- Job: take light knocks at the corners of a 105 kg driverless vehicle before its metal end panels touch anything.
- It mounts in a vertical T-slot in the corner post: mouth 8.2 mm wide, lips 2.2 mm thick, room behind them 16.5 mm wide and 9 mm deep from the face.
- Datum is the slotted face. The end panel beside it stands 2 mm proud, and its screw heads 4.75 mm. The panel's edge is 15.5 mm from the slot's centre. On the rear panel the largest push buttons stand 36 mm off the datum; at the front nothing stands further out than the screw heads.
- A floor plate and a top plate, 200 mm apart, close the slot at both ends; the top plate goes on last.
- Used indoors, against racks, benches and shoes.
- 160 pieces a year.

A catalogue EPDM buffer profile, cut to 200 mm, needs no tool and no fastener. Its foot has a 7.8 mm neck for the 8.2 mm mouth and a 13 mm wide T behind the lips, so each lip holds 2.4 mm of rubber. The strip slides in from above, and the two plates then keep it from creeping out.

Outside, a D-shape 20 mm wide stands 10 mm off the post. That puts it 5.25 mm beyond the panel's screw heads, so at the front the rubber meets a flat obstacle before the panel does. At the rear it does not: the buttons stand 26 mm further out than the rubber and meet a wall first. There the strip takes only knocks from narrow things at the corner, such as the leg of a rack. At 10 mm either side of the slot's centre it also clears the panel's edge by 5.5 mm. A 13 x 5.5 mm hollow lets the D flatten under a light knock, where solid rubber would pass on more of the blow.

So at the rear the strip as drawn misses its job. The two strips there must have a taller D on the same foot, 45 mm high and 28 mm wide. It can flatten by 9 mm before a wall reaches the buttons, and it still clears the panel's edge by 1.5 mm.

The part in build123d (millimetres):

```python
"""Bumper strip."""

from build123d import *

HEIGHT = 210
FLOOR_T = 5
FRAME_T = 5
SLOT_W = 8.2
SLOT_LIP = 2.2
SLOT_ROOM = 16.5
POST_L = HEIGHT - FLOOR_T - FRAME_T
BUMPER_W = 20
BUMPER_H = 10
UP = (0, 0, 1)


def bumper_section():
    """A hollow D on a T-foot that grips the lips of the slot."""
    with BuildSketch() as section:
        RectangleRounded(BUMPER_W, 2 * BUMPER_H, 6)
        split(bisect_by=Plane.XZ, keep=Keep.BOTTOM)
        with Locations((0, BUMPER_H / 2)):
            SlotOverall(BUMPER_W - 7, BUMPER_H - 4.5, mode=Mode.SUBTRACT)
        Rectangle(SLOT_W - 0.4, SLOT_LIP, align=(Align.CENTER, Align.MAX))
        with Locations((0, -SLOT_LIP)):
            Rectangle(SLOT_ROOM - 3.5, 2, align=(Align.CENTER, Align.MAX))
    return section.sketch


with BuildPart() as strip:
    extrude(bumper_section(), POST_L, dir=UP)

result = strip.part
```
